Middle plate of a hand-worked XY wafer stage: it slides along x on a fixed bed and guides the table along y. Sizes in mm; x and y from its middle, z from the bed's underside.

- Bed: top z 8; channels at y ±34.5 to ±43.2, floor z 2.
- X ways: ball centres y ±42, z 5.2. This part holds the inner raceways, 128 long, 3 high, backs 2.4 inside the balls.
- Table: underside z 15.3, flanks x ±50.8.
- Y ways: ball centres x ±52, z 18.6; outer raceways 100 long, backs 2.4 outside.
- The left one sits in a separate preload cheek: M3 at x −60, y 0 and ±42.5.
- Plates on the table pass over at z 22.
- Travel 50.8 in all along each axis, limited by 4 mm pins at (−10, 5.5) into the bed and (−30, −2.5) from the table.
- Side faces x ±65, M3 at z 12: right y −47.5, −38.5, −29.5, −9.5; left −8.5, 6.5.
- Load 10 N, 56 off-centre.
- 60 yearly.

Two crossed slides meet in this plate, so their raceway seats should be cut in one piece. It is milled from 6061-T6 and anodised black.

Bed and table leave 7.3 mm between them. The floor takes 6.7 mm of that and keeps 0.3 mm clear on each side. Two ribs 5.5 mm wide hang into the bed's channels and carry the X raceways, which keeps the stage low. With 10 N pressed 56 mm off-centre, the tipping couple loads each of these ways with 10 × 56/84 = 6.7 N.

The right-hand Y raceway lies in a wall that is one with the floor and gives the table its fixed side. The wall ends at z 21.7, just under the plates that pass over it. The left side stays flat, so that the loose cheek can be pushed against the balls before it is screwed down. All seats are 3.06 mm high, which leaves a glue line round the 3 mm raceways.

The table's stop pin runs in a slot 50.8 + 4 = 54.8 mm long. It is 4 mm deep and leaves 2.7 mm of floor.

CAD program (FreeCAD, mm):

```python
"""Stage saddle. Here y = 0 lies 5.5 mm behind the plate's middle, toward +y: add 5.5 to a y below for its distance from the middle."""

import FreeCAD as App
import Part
from FreeCAD import Vector

X = Vector(1, 0, 0)
Z = Vector(0, 0, 1)


def both(size, middle=0):
    return middle - size / 2, middle + size / 2


PRESS = 0.02  # on a pressed shaft
GLUE_LINE = 0.06  # on a slot that a piece is glued into
GAP = 0.3  # between sliding plates
PITCH = {2: 0.4, 2.5: 0.45, 3: 0.5, 4: 0.7, 5: 0.8, 6: 1, 10: 1.5}  # ISO 261
RACE_H = 3
RACE_BACK = 2.4
WAY_GAP = 1.2
STAGE_TRAVEL = 50.8
STAGE_W, STAGE_FRONT, STAGE_REAR = 130, -57.5, 46.5
STAGE_MID = (STAGE_FRONT + STAGE_REAR) / 2
BED_TOP = 8
BED_FLOOR = 2
SADDLE_RIB_W = 5.5
SADDLE_FLOOR = 15
TABLE_TOP = 22
STAGE_X_WAY, STAGE_X_WAY_Z = 42, 5.2
STAGE_Y_WAY, STAGE_Y_WAY_Z = 52, 18.6
X_STOP, Y_STOP, STOP_PIN, STOP_SLOT_DEPTH = (-10, 0), (-30, -8), (4, 10), 4
STAGE_CHEEK_SCREWS = [(-60, STAGE_MID + y) for y in (-42.5, 0, 42.5)]
SIDE_SCREW_Z, SIDE_THREAD_L = 12, 7  # in the saddle's sides
COAX_Y = -25
BRACKET_SCREWS_Y = both(20, COAX_Y)
X_JAW_SCREWS_Y = (-53, -44)
Y_JAW_SCREWS_Y = (-14, 1)


def level(points, z):
    return [(x, y, z) for x, y in points]


def slot(at, length, width, angle=0):
    r = width / 2
    s = length / 2 - r
    face = Part.Face(Part.Wire([
        Part.LineSegment(Vector(-s, -r, 0), Vector(s, -r, 0)).toShape(),
        Part.Arc(Vector(s, -r, 0), Vector(s + r, 0, 0), Vector(s, r, 0)).toShape(),
        Part.LineSegment(Vector(s, r, 0), Vector(-s, r, 0)).toShape(),
        Part.Arc(Vector(-s, r, 0), Vector(-s - r, 0, 0), Vector(-s, -r, 0)).toShape(),
    ]))
    face.Placement = App.Placement(Vector(*at), App.Rotation(Z, angle))
    return face


def block(xs, ys, zs):
    size = [abs(b - a) for a, b in (xs, ys, zs)]
    return Part.makeBox(*size, Vector(min(xs), min(ys), min(zs)))


def drill(places, along, d, depth):
    return [Part.makeCylinder(d / 2, depth, Vector(*at), along) for at in places]


def tap(places, along, d, depth):
    """Blind threads, drilled two pitches deeper."""
    return drill(places, along, d, depth) + drill(places, along, d - PITCH[d], depth + 2 * PITCH[d])


def pin_seat(places, along, d, depth):
    """Reamed under size, for pressed ISO 2338 dowels."""
    return drill(places, along, d - PRESS, depth)


def race_seat(centre):
    return both(RACE_H + GLUE_LINE, centre)


def tongue_slots(way, middle=0):
    """Where the raceways lie in the two flanks of a tongue."""
    return [(middle + side * (way - RACE_BACK), middle + side * way) for side in (-1, 1)]


def stop_slot(at, top, angle):
    profile = slot((*at, top - STOP_SLOT_DEPTH), STAGE_TRAVEL + STOP_PIN[0], STOP_PIN[0] + 0.5, angle)
    return profile.extrude(Vector(0, 0, STOP_SLOT_DEPTH))


depth = (STAGE_FRONT, STAGE_REAR)
saddle = block(both(STAGE_W), depth, (BED_TOP + GAP, TABLE_TOP - GAP))
for side, race in zip((-1, 1), tongue_slots(STAGE_X_WAY, STAGE_MID)):
    flank = STAGE_MID + side * (STAGE_X_WAY - WAY_GAP)
    saddle = saddle.fuse(block(both(STAGE_W), (flank, flank - side * SADDLE_RIB_W), (BED_FLOOR + GAP, BED_TOP + GAP)))
    saddle = saddle.cut(block(both(STAGE_W), race, race_seat(STAGE_X_WAY_Z)))
saddle = saddle.cut(block((-STAGE_W / 2, STAGE_Y_WAY + WAY_GAP), depth, (SADDLE_FLOOR, TABLE_TOP)))
saddle = saddle.cut(block((STAGE_Y_WAY, STAGE_Y_WAY + RACE_BACK), depth, race_seat(STAGE_Y_WAY_Z)))
saddle = saddle.removeSplitter()

holes = [stop_slot(Y_STOP, SADDLE_FLOOR, 90)]
holes += pin_seat([(*X_STOP, BED_TOP)], Z, STOP_PIN[0], SADDLE_FLOOR)
holes += drill(level(STAGE_CHEEK_SCREWS, SADDLE_FLOOR), -Z, 3, SADDLE_FLOOR)
holes += tap([(STAGE_W / 2, y, SIDE_SCREW_Z) for y in BRACKET_SCREWS_Y + X_JAW_SCREWS_Y], -X, 3, SIDE_THREAD_L)
holes += tap([(-STAGE_W / 2, y, SIDE_SCREW_Z) for y in Y_JAW_SCREWS_Y], X, 3, SIDE_THREAD_L)
for hole in holes:
    saddle = saddle.cut(hole)

result = saddle.removeSplitter()
Part.show(result)
```
